The opening pressure of a pump's relief valve is set once, on test, and then covered. This part loads the valve's spring and makes that setting.

- It works in an M12 x 1.5 thread that runs 18 mm deep from the face of a steel block.
- At the 250 bar setting its inner end is 13 mm below that face and presses a 9 mm spring with 123 N. The spring's rate is 27 N/mm.
- A cap nut of the same thread, on a 1 mm sealing washer, closes the hole. It is 14.4 mm deep inside and needs this part's thread to hold it.
- The tester sets it with an ordinary hand tool, to within about 20 bar.

It stays in oil. Volume: 500 a year.

The spring's rate tells me whether a plain screw is fine enough. One turn is 1.5 mm, so 41 N, or 83 bar on this valve. A quarter turn is about 21 bar, which a tester can feel and hold.

I make it a headless screw, M12 x 1.5 over its whole 22 length. Set, it has 13 in the block and 9 outside. The washer takes 1 of that, and the cap nut grips the other 8, with 6 of its depth left for backing the screw out.

The inner end is flat, to bear on the spring. The outer end has a slot 2 wide and 3 deep for a screwdriver. Both ends are chamfered by 1 to start the threads.

The force is small, so free-cutting steel is enough. It is threaded on the bar, faced to length and slotted, and left bare because it lies in oil.

The part in FreeCAD (millimetres):

```python
"""Relief screw."""

import FreeCAD as App
import Part
from FreeCAD import Vector

RELIEF_SCREW_L = 22
RELIEF_THREAD = 12
RELIEF_SLOT_W = 2
RELIEF_SLOT_H = 3

screw = Part.makeCylinder(RELIEF_THREAD / 2, RELIEF_SCREW_L)
rims = [e for e in screw.Edges if isinstance(e.Curve, Part.Circle)]
screw = screw.makeChamfer(1, rims)
# Turn the seam to +Y, where the slot runs out, so that it splits no face
screw = screw.rotated(Vector(0, 0, 0), Vector(0, 0, 1), 90)

# The slot runs past the thread on both sides
slot = Part.makeBox(
    RELIEF_SLOT_W,
    2 * RELIEF_THREAD,
    2 * RELIEF_SLOT_H,
    Vector(-RELIEF_SLOT_W / 2, -RELIEF_THREAD, RELIEF_SCREW_L - RELIEF_SLOT_H),
)

result = screw.cut(slot)
Part.show(result)
```
